The frame of a furnace power cabinet has a front and a rear plane of 50 mm square tubes. This part holds the two planes apart. One design must serve eight places: four under the roof, and two at each end of the cabinet.

- Front and rear tubes: their facing sides are 894 mm apart.
- Under the roof: the 3 mm roof sheet lies on top, and up to 20 kg of it rests on one tie. A cross rail 50 mm wide is welded underneath, from 527 to 577 mm behind the tie's front end.
- At the ends: the side skin lies against the outer face. Wiring duct 30 mm wide is stuck along the inner face of two of them.

The welded frame is coated and baked in one piece. In use the ties are inside a sealed cabinet, at about 45 °C. Quantity: 480 a year for 60 cabinets.

Sawn square tube does this job, 50 x 50 x 3 mm in S235 and 894 mm long. It has the same outside size as the tubes that it meets, so roof and side skins lie flat across the joints.

Strength doesn't set the section. Three times the 20 kg, at mid-length, gives 590 × 0.894/4 = 132 N·m, and a tube with a modulus near 8,000 mm³ sees about 17 MPa.

The corners have a radius of 6 mm, which leaves a flat 38 mm wide for the 30 mm duct.

Welding closes both ends, and trapped air would expand in the coating oven. One 5 mm hole in the underside lets it out. It is at mid-length, 447 mm from either end, so the cross rail doesn't cover it. Either end of the tie can face the front.

The model, in build123d:

```python
"""Frame tie. Its length runs along x, with the origin at the middle of the tube, 447 from either end; z is up."""

from build123d import *

DEPTH = 1000
SKIN = 3
TUBE = 50
TUBE_T = 3
TIE_L = DEPTH - 2 * SKIN - 2 * TUBE
CUT, THROUGH, ORIGIN = Mode.SUBTRACT, 4000, [(0, 0)]


def ends(span):
    return span if isinstance(span, tuple) else (-span / 2, span / 2)


def slab(size, span, at=ORIGIN, r=0, plane=Plane.XY, mode=Mode.ADD):
    """Extrudes a rectangle, with corners of radius r, at each spot."""
    low, high = ends(span)
    with BuildSketch(plane.offset(low)) as sketch:
        with Locations(*at):
            RectangleRounded(size[0], size[1], r) if r else Rectangle(size[0], size[1])
    extrude(sketch.sketch, high - low, dir=plane.z_dir, mode=mode)


def disc(d, span, at=ORIGIN, plane=Plane.XY, mode=Mode.ADD):
    low, high = ends(span)
    with BuildSketch(plane.offset(low)) as sketch:
        with Locations(*at):
            Circle(d / 2)
    extrude(sketch.sketch, high - low, dir=plane.z_dir, mode=mode)


def holes(d, at=ORIGIN, span=THROUGH, plane=Plane.XY):
    disc(d, span, at, plane, CUT)


def cutout(size, at=ORIGIN, r=0, span=THROUGH, plane=Plane.XY):
    slab(size, span, at, r, plane, CUT)


def box_tube(side, wall, span, plane=Plane.XY):
    slab((side, side), span, r=2 * wall, plane=plane)
    cutout((side - 2 * wall, side - 2 * wall), r=wall, plane=plane)


length = TIE_L

with BuildPart() as piece:
    box_tube(TUBE, TUBE_T, length, Plane.YZ)
    holes(5, span=(-TUBE, 0))

result = piece.part
```
